- Holds a 2.0 g solar panel on the trunk of a vibrating toy, and keeps it pressed up against two clips that reach over its ends.
- Datum: the panel's flat underside, 32 × 18.5 mm.
- The trunk's deck lies 1.0 mm below it, flat, 7.6 mm long and 5.9 mm wide.
- A slit about 1.1 mm wide runs along the middle of the deck for its whole length. Two 0.5 mm leads lie under it and must not come back up.
- In front of the deck comes a step, 0.4 mm long and 0.5 mm lower, and then an open bay. The leads rise through the bay, which must stay free.
- Panels vary in thickness by about 0.1 mm. A thin one has to be lifted by about 0.05 mm.
- Shaking: 0.13 N on the whole toy, about 117 times a second, in dry air.
- Placed by hand in one move, with no waiting; 960,000 a year.

One piece has to stick, push and cover the slit. Double-sided foam tape does this with no glue to set, and a steel-rule die cuts it from the roll.

The pad is 1.5 mm thick in a 1.0 mm gap, so it is squeezed by a third. Under a thin panel that rises 0.05 mm it is still squeezed by 0.45 mm. Solid rubber of 1.7 MPa would push with about 1.7 × 0.33 × 40 = 22 N and strain the clips; foam is far softer.

At 8 mm, flush with the deck's rear end, it covers the deck's length and closes the slit. Its front 0.4 mm reaches over the step, but leaves the bay free. At 5 mm wide it has about 0.45 mm on each side to spread. Less the slit, some 30 mm² sticks to the deck, ample for a 2 g panel. The corners are rounded to 0.5 mm.

The model, in FreeCAD:

```python
"""Pad. The origin is the middle of its lower face, which as drawn lies 1.25 mm below the panel's underside, 0.25 mm deep in the deck; z points up to the panel."""

import FreeCAD as App
import Part
from FreeCAD import Vector

PAD_L, PAD_W, PAD_T, PAD_R = 8, 5, 1.5, 0.5

# drawn at its free thickness, which sinks into deck and panel
pad = Part.makeBox(PAD_L, PAD_W, PAD_T, Vector(-PAD_L / 2, -PAD_W / 2, 0))
corners = [e for e in pad.Edges if abs(e.BoundBox.ZLength - PAD_T) < 0.01]
pad = pad.makeFillet(PAD_R, corners)

result = pad
Part.show(result)
```
